If a lift's chain breaks, a toothed jaw on the platform's corner grips this upright part and hangs the corner from it. All heights are from the floor. At the top is a 12 mm steel plate with a 20 mm hole, its upper face at 2,052 mm. The corner has two guides with 20 mm holes; with the platform down, the lower one's underside is at 117 mm. The platform rises 1,600 mm, and then nothing on the corner near this part is higher than 1,875 mm. The jaw is set for a diameter of about 19 mm, and its teeth, at 52 HRC, must bite. A corner caught suddenly puts about 40 kN on it. Each lift has two, so 800 a year.

I use 3/4 in bright C45 bar, which passes the 20 mm holes and is soft enough for 52 HRC teeth to bite. It is cut to 1,982 mm, chamfered, threaded and oiled.

It hangs from the top plate between two nuts, and its lower end is free at 100 mm above the floor. The catch's load therefore always pulls it and can't buckle it, and the end still reaches 17 mm below the lowest guide. The 3/4-10 thread is 90 mm long, room for a nut on each side of the plate. It stops at 1,992 mm, above anything the jaw can reach, so the teeth always meet full bar. At the thread, 40 kN over about 215 mm² is 186 MPa.

CAD program (CadQuery, mm):

```python
"""Off side safety rod. z = 0 is its lower end, 100 mm above the floor; the thread is at the top."""

import cadquery as cq

PLATE = 10
HEAVY = 12
UNC_3_4 = (19.05, 2.54)
OFF_H = 2030
OFF_TOP = PLATE + OFF_H + HEAVY
ROD_FOOT = 100
ROD_TIP = 30
OFF_ROD_L = OFF_TOP + ROD_TIP - ROD_FOOT
diameter = UNC_3_4[0]
length = OFF_ROD_L
edge = 1

result = (
    cq.Workplane("XY")
    .circle(diameter / 2)
    .extrude(length)
    .faces("<Z or >Z")
    .edges()
    .chamfer(edge)
)
```
